Behind its camera tower, a firefighting robot has an opening in the sloping deck that gives access to the electrics. The part is its cover, which also carries the emergency stop and the aerials. Datum: the opening's centre; x down the slope, y to the right.

- Opening: 236 x 352 mm. Deck: flat, 416 mm wide, free from x = -147 to 144.
- M5 threads in the deck at x = -126 and 126 with y = 0, ±94 and ±187, and at x = 0 with y = ±187.
- A soft seal with 2 mm spacers at the screws lies between.
- Stop button, 22 mm thread, at (-101, -118).
- Aerial bases, 16 mm thread, at (53, 118), (13, -118) and (101, -152).
- It is struck by gloved hands, hosed down, and removed with hand tools. 100 a year.

Everything mounted here clamps through a plain hole, so one flat sheet is enough: mild steel, 1.5 mm, laser-cut, brushed and powder coated. It needs no bend and no tool of its own.

At 280 x 396 mm it laps the opening by 22 mm all round. That gives the seal an unbroken band with the screws in it, and stays within the free part of the deck. The corners are rounded to 6 mm.

Twelve 5.5 mm holes match the threads. They are at most 126 mm apart along the sides and 94 along the ends, so the thin sheet keeps pressing the soft seal between them. The spacers stop it from being drawn down into waves.

The stop button has a 22.3 mm hole and each aerial base a 16.3 mm one. They sit toward the sides, where the deck's edge is near and a blow bends the sheet less than at its middle.

The part in build123d (millimetres):

```python
"""Rear panel. x counts from the top of the slope, so the opening's centre lies at (402, 0); z = 0 is the underside."""

from build123d import *

SKIN = 1.5  # thickness of the sheet
PANEL_FROM, PANEL_TO, PANEL_Y = 262, 542, 198
PANEL_SCREWS = [(s, y) for s in (276, 402, 528) for y in (-187, 187)] + [(s, y) for s in (276, 528) for y in (-94, 0, 94)]
STOP_AT, WHIP_AT = (301, -118), {"Control whip": (455, 118), "Spare whip": (415, -118), "Video whip": (503, -152)}
DOWN = (Align.CENTER, Align.CENTER, Align.MAX)


def outline(*corners, r=0, on=Plane.XY):
    """A polygon of (x, y) or (x, y, radius); r rounds the corners that give none."""
    with BuildSketch() as sketch:
        points = [c[:2] for c in corners]
        clockwise = sum(a[0] * b[1] - a[1] * b[0] for a, b in zip(points, points[1:] + points[:1])) < 0
        Polygon(*(points[::-1] if clockwise else points), align=None)
        for corner in corners:
            if radius := corner[2] if len(corner) > 2 else r:
                fillet(sketch.vertices().sort_by_distance((*corner[:2], 0))[0], radius)
    return on * sketch.sketch.face()


def holes(d, depth, points=((0, 0),), on=Plane.XY):
    """Drills into the piece being built, against the normal of a plane or place."""
    with Locations(*[(on.location if isinstance(on, Plane) else on) * Pos(*p) for p in points]):
        Cylinder(d / 2, depth, align=DOWN, mode=Mode.SUBTRACT)


def block(length, width, r=0, on=Plane.XY):
    return outline(*[(x * length / 2, y * width / 2) for x, y in ((-1, -1), (1, -1), (1, 1), (-1, 1))], r=r, on=on)


PANEL_MIDDLE = Pos((PANEL_FROM + PANEL_TO) / 2, 0)

top = Plane.XY.offset(SKIN)
with BuildPart() as panel:
    extrude(block(PANEL_TO - PANEL_FROM, 2 * PANEL_Y, 6, PANEL_MIDDLE), SKIN)
    holes(5.5, SKIN, PANEL_SCREWS, top)
    holes(22.3, SKIN, [STOP_AT], top)
    holes(16.3, SKIN, WHIP_AT.values(), top)

result = panel.part
```
